Twenty-two steel ribs stand lengthwise round a feed roll that grips tree stems, and they need bracing 46 mm from the roll's rear rim, between that rim and the carrying disc at 94 mm. Each rib is 4.76 mm thick and reaches from a radius of 86 mm to toothed tips at 120 mm, with tooth valleys at 115 mm. A motor's nose 76 mm across passes through the middle. One rib may have to take the whole drive, 5.3 kN sideways at its tips. The roll runs in wet bark and resin. With two rolls to a head, 300 of these are needed a year.

A thin rib loaded sideways bends least if it is held close to its tip. So the ring reaches out to a radius of 114 mm, 1 mm below the tooth valleys, where it doesn't keep the teeth from biting. At the ring the free height is then only 6 mm, and 5.3 kN there bends the rib with 32 N m. Lengthwise the rib is bent harder, since its last 46 mm stand free behind the ring. With the 5.3 kN spread over its 100 mm of teeth, 2.4 kN act on that end, 23 mm from the ring on average. That makes 56 N m, or about 510 MPa in the 29 mm x 4.76 mm under the tooth valleys. The load also twists that end, since it acts at the tips, 19.5 mm above the middle of this section: 47 N m add about 240 MPa of shear, which together with the bending counts as 660 MPa. The ribs' wear steel of 450 HB yields only at about 1200 MPa, but beside the ring the heat of welding softens it, to roughly 700 MPa. That leaves little in hand, so a welded rib has yet to be loaded with 5.3 kN to see whether it stays straight.

Twenty-two open slots, 4.96 mm wide, take the ribs with 0.2 mm to spare. They go in to the ribs' roots at 86 mm, so every rib is placed by the ring and can be welded on both faces.

Inside the slots an unbroken band 11 mm wide ties all ribs together. The 150 mm bore leaves the motor's nose plenty of room and saves weight. All this is a flat outline, laser-cut from 4.76 mm S355. The finished roll is zinc-plated after welding.

CAD program (build123d, mm):

```python
"""Roll ring. z = 0 is its rear face, 46 mm from the roll's rear rim."""

from build123d import *

T5 = 4.76
FIT_UP = 0.2  # gap between pieces that are welded
RIBS = 22
RIB_ROOT = 86
RING_OD = 228
RING_ID = 150
UP = (Align.CENTER, Align.CENTER, Align.MIN)


def holes(diameter, *places):
    with Locations(*places):
        Hole(diameter / 2)


hole = RING_ID

with BuildPart() as piece:
    Cylinder(RING_OD / 2, T5, align=UP)
    holes(hole, (0, 0))
    with PolarLocations(RIB_ROOT, RIBS):
        Box(RING_OD / 2, T5 + FIT_UP, T5, align=(Align.MIN, Align.CENTER, Align.MIN), mode=Mode.SUBTRACT)

result = piece.part
```
